The rear of a servo motor needs a watertight lid over its encoder, good for about 100 °C and 100,000 a year. From the shield's face that it closes on, a 74.56 mm spigot with an O-ring enters 4.5 mm; the encoder's wings reach 33.4 mm from the axis and its wires 27.2 mm back; four screw heads, 5.6 mm across and 4 mm high with their washers, stand on the face at (21, 36), (-36, 21), (-21, -36) and (36, -21), and four M3 screws of its own reach through to the housing at the mirrored places. On the top side a cable block, 24 x 17.5 mm, is centred 20.9 mm back, with M2.5 screws at x = 8.5 mm, 15.7 mm back, and x = -8.5 mm, 26.1 mm back; a 7.5 x 3.7 mm plug must pass under it at 24 mm, and all keeps within an 80 mm square, clear of the 10 mm heads of the motor's four M6 mounting bolts, which pass its corners on a 90 mm circle.

A deep lid with threads, a sealing bore and a sealing flat suits a die casting in A380, machined only where it seals, takes a screw or lets the lead in.

The mouth is turned to 74.6 mm for 5 mm, a little deeper than the spigot, with a chamfer to lead the O-ring in. Outer walls lean 0.9 degrees and the inside 1.8. The end wall is 2.2 mm thick, which leaves an inside depth of 28.8 mm for the wires.

The eight screws share the lobes of the outline. Notches 5.2 mm high at the rim clear the four heads on the shield; their walls lean 4 degrees, so they draw toward the mouth. The cover's own screws sit on ledges 26 mm back. With a washer, their heads stay inside the 31 mm length.

For the cable block a flat is milled 39.1 mm from the axis, since a drafted wall would squeeze its gasket unevenly. The 11 x 5.2 mm slot lets the plug through. The two M2.5 threads find nearly 4 mm of metal. They go through to the inside, so their screws take thread sealant.

The part in build123d (millimetres):

```python
"""Encoder cover."""

import math
from functools import cache
from build123d import *

FRAME, LENGTH = 80, 138.3
FLAT_W, LOBE_R, ROOT_R = 50, 3, 1
RELIEF_D = 79  # clears the 10 mm heads of M6 mounting bolts
TIE_X, TIE_Y = 21, 36
SHIELD_T, COVER_L = 7, 31
HOUSING_L = LENGTH - COVER_L - SHIELD_T
COVER_Z = HOUSING_L + SHIELD_T
GATE_STOCK = 0.8
CLEAR = {2: 2.2, 2.5: 2.9, 3: 3.4, 4: 4.5}
REGISTER_D = 74.6
SLIDE_DRAFT = 1.5  # on the lobes' flanks
SPIGOT_L = 4.5
COVER_END_T, COVER_EDGE_R, COVER_DRAFT = 2.2, 2, 0.9
LEDGE_Z, LEDGE_R = 26, 3.8
NOTCH_Z, NOTCH_R, NOTCH_DRAFT = 5.2, 3.4, 4
SEAT_Y, SEAT_Z = 39.1, 11.5  # flat for the encoder block
LEAD_SLOT_L, LEAD_SLOT_W, LEAD_SLOT_Z = 11, 5.2, 24  # the board plug passes through it
ENCODER_BLOCK_AT = 128.2
ENCODER_SCREWS = [(-8.5, -5.2), (8.5, 5.2)]


def slope(degrees):
    return math.tan(math.radians(degrees))


def polar(radius, degrees):
    return radius * math.cos(math.radians(degrees)), radius * math.sin(math.radians(degrees))


def turned_by(point, degrees):
    return tuple(Vector(*point).rotate(Axis.Z, degrees))[:2]


SHIELD_TIES = [turned_by((TIE_X, TIE_Y), 90 * k) for k in range(4)]
COVER_TIES = [turned_by((-TIE_X, TIE_Y), 90 * k) for k in range(4)]


def outline(*corners, plane=Plane.XY):
    """A closed outline through corners (u, v), or (u, v, radius) where it is rounded."""
    with BuildSketch(plane) as sketch:
        with BuildLine():
            Polyline(*[c[:2] for c in corners], close=True)
        make_face()
        for u, v, radius in (c for c in corners if len(c) == 3):
            fillet(sketch.vertices().sort_by_distance((u, v, 0))[0], radius)
    return sketch.sketch


def section(*corners):
    """Half a section through the axis, as (radius, z)."""
    return outline(*corners, plane=Plane.XZ)


def pocket(at, radius, ways, reach=9):
    """Room round a screw's head that is open toward one way, or toward two and the corner between."""
    with BuildSketch() as sketch:
        with Locations(at):
            Circle(radius)
            for way in ways:
                Rectangle(reach, 2 * radius, rotation=way, align=(Align.MIN, Align.CENTER))
            if len(ways) == 2:
                Rectangle(reach, reach, rotation=min(ways), align=(Align.MIN, Align.MIN))
    return sketch.sketch


def body_outline(z, inset=0.0):
    """The body's section: four flats, and corners relieved for the mounting bolts. The lobes' flanks lean in from their roots."""
    with BuildSketch(Plane.XY.offset(z)) as sketch:
        half, flat, relief = FRAME / 2 - inset, FLAT_W / 2 - inset, RELIEF_D / 2 - inset
        root = math.sqrt(relief**2 - flat**2)
        crest = flat - (half - root) * slope(SLIDE_DRAFT)
        with BuildLine():
            for k in range(4):
                at = lambda x, y: turned_by((x, y), 90 * k)
                Polyline(at(root, -flat), at(half, -crest), at(half, crest), at(root, flat))
                ThreePointArc(at(root, flat), polar(relief, 45 + 90 * k), at(flat, root))
        make_face()
        fillet([v for v in sketch.vertices() if Vector(v).length > half + 1], LOBE_R - inset)
        fillet([v for v in sketch.vertices() if Vector(v).length < relief + 0.01], ROOT_R + inset)
    return sketch.sketch


def cover_notches():
    """The room over each of the shield's screws, open to the lobe's two sides."""
    with BuildPart() as notches:
        for k in range(4):
            extrude(Pos(0, 0, -GATE_STOCK) * pocket(SHIELD_TIES[k], NOTCH_R, [90 * k, 90 + 90 * k]), amount=NOTCH_Z + GATE_STOCK, dir=(0, 0, 1), taper=NOTCH_DRAFT)
    return notches.part


@cache
def encoder_cover_casting():
    mouth, floor, notches = REGISTER_D / 2 - 0.4, COVER_L - COVER_END_T, cover_notches()
    with BuildPart() as casting:
        extrude(body_outline(-GATE_STOCK, 0.1), amount=COVER_L + GATE_STOCK, dir=(0, 0, 1), taper=COVER_DRAFT)
        fillet(casting.faces().sort_by(Axis.Z)[-1].edges(), COVER_EDGE_R)
        revolve(section((0, -GATE_STOCK), (mouth, -GATE_STOCK), (mouth - floor * slope(2 * COVER_DRAFT), floor, 0.8), (0, floor)), mode=Mode.SUBTRACT)
        for k in range(4):
            # a ledge for each of its own screws
            ledge = Pos(0, 0, COVER_L) * pocket(COVER_TIES[k], LEDGE_R + 0.25, [90 + 90 * k, 180 + 90 * k])
            extrude(ledge, amount=COVER_L - LEDGE_Z, dir=(0, 0, -1), taper=3, mode=Mode.SUBTRACT)
        add(notches, mode=Mode.SUBTRACT)
    return casting.part


register, deep = REGISTER_D / 2, SPIGOT_L + 0.5
with BuildPart() as cover:
    add(encoder_cover_casting())
    revolve(section((0, -FRAME), (FRAME, -FRAME), (FRAME, 0), (register + 0.3, 0), (register, 0.8), (register, deep), (register - 1, deep + 1), (0, deep + 1)), mode=Mode.SUBTRACT)
    with Locations(*COVER_TIES):
        Hole(CLEAR[3] / 2)
    # the encoder block's seat, the way for its lead, and two M2.5
    with Locations((0, SEAT_Y, SEAT_Z)):
        Box(FLAT_W + 2, 2, COVER_L, align=(Align.CENTER, Align.MIN, Align.MIN), mode=Mode.SUBTRACT)
    with BuildSketch(Plane.XZ.offset(-FRAME / 2)):
        with Locations((0, LEAD_SLOT_Z)):
            SlotOverall(LEAD_SLOT_L, LEAD_SLOT_W)
        with Locations(*[(-x, ENCODER_BLOCK_AT - COVER_Z + y) for x, y in ENCODER_SCREWS]):
            Circle(2.5 / 2)
    extrude(amount=FRAME / 8, mode=Mode.SUBTRACT)

result = cover.part
```
